Two arms like this join a light plastic door leaf to its upright hinge shaft, on a robot that guests handle. Design one arm.

Measure from the shaft's axis toward the leaf's free edge, which is at 130 mm. The shaft is 12 mm thick and has a flat 32.4 mm high, with two M4 threads on the axis, 6 mm above and below the arm's middle. The leaf offers two bosses, 6.6 mm across, at 32 and 82 mm on the middle line, for 3.5 mm tapping screws. The bosses' faces lie 2.5 mm from the shaft's flat and parallel to it.

The drive slips at 2 N m, and one arm may have to take all of that. Guests will also tug at a locked leaf, so the arm should bend late. The leaf's inside ends at 127 mm. Beside one of the two arms, the lock's steel keeper lies in the same gap: it starts at 88 mm, and comes within 10.5 mm of the arm's middle line. Each robot takes eight: 16,000 a year.

The arm fills a flat gap of 2.5 mm, so it is a flat blank of 2.5 mm sheet. At 16,000 a year a compound die pays: it pierces and blanks in one stroke, and leaves all holes true to the outline. Tumbling and zinc plating follow.

The root is 32 mm high and fits the shaft's flat with 0.4 mm to spare. Until its M4 screws are tight it can still turn: they have 0.25 mm of room at 6 mm from the middle, which makes 2.4°, or 3.4 mm at the last leaf screw. So the root's edge is pressed against one end of the flat while they are tightened, and that squares the arm. Toward the leaf, where the moment falls, the arm tapers to 16 mm. It ends at 91 mm, 9 mm past the last screw, and its narrow end clears the lock's keeper by 2 mm.

The weakest section runs through the two 4.5 mm root holes: 23 × 2.5² / 6 = 24 mm³. The full 2 N m gives 83 MPa there. Mild steel would carry that, but S355 yields only at about 8.5 N m, which is the margin for tugging guests.

All four holes are 4.5 mm. The corners are rounded by 3 to 10 mm.

The part in OpenSCAD (millimetres):

```openscad
// Door arm.

$fn = 96;

CLEAR_4 = 4.5;  // clearance hole for an M4 screw
ARM_T = 2.5;
ARM_W = 32;
ARM_PITCH = 12;
LEAF_SCREW_Y = [-32, -82];

// Corners with their radii; x runs from the shaft toward the leaf's free edge.
tip = 9 - LEAF_SCREW_Y[1];
arm_outline = [
    [-9, -ARM_W / 2, 3],
    [12, -ARM_W / 2, 10],
    [tip, -8, 4],
    [tip, 8, 4],
    [12, ARM_W / 2, 10],
    [-9, ARM_W / 2, 3]
];

arm_holes = concat(
    [for (side = [1, -1]) [0, side * ARM_PITCH / 2]],
    [for (y = LEAF_SCREW_Y) [-y, 0]]
);

function xy(corner) = [corner[0], corner[1]];
function unit(v) = v / norm(v);

// Centre of the arc of radius r that rounds corner p between its neighbours a and b.
function arc_centre(a, p, b, r) =
    let (u = unit(a - p), v = unit(b - p))
    p + (u + v) * r / abs(cross(u, v));

// A convex outline with its own radius at each corner.
module rounded_polygon(corners) {
    n = len(corners);
    hull()
        for (i = [0 : n - 1])
            translate(arc_centre(
                xy(corners[(i + n - 1) % n]),
                xy(corners[i]),
                xy(corners[(i + 1) % n]),
                corners[i][2]
            ))
                circle(r = corners[i][2]);
}

module arm() {
    linear_extrude(height = ARM_T)
        difference() {
            rounded_polygon(arm_outline);
            for (place = arm_holes)
                translate(place)
                    circle(d = CLEAR_4);
        }
}

arm();
```
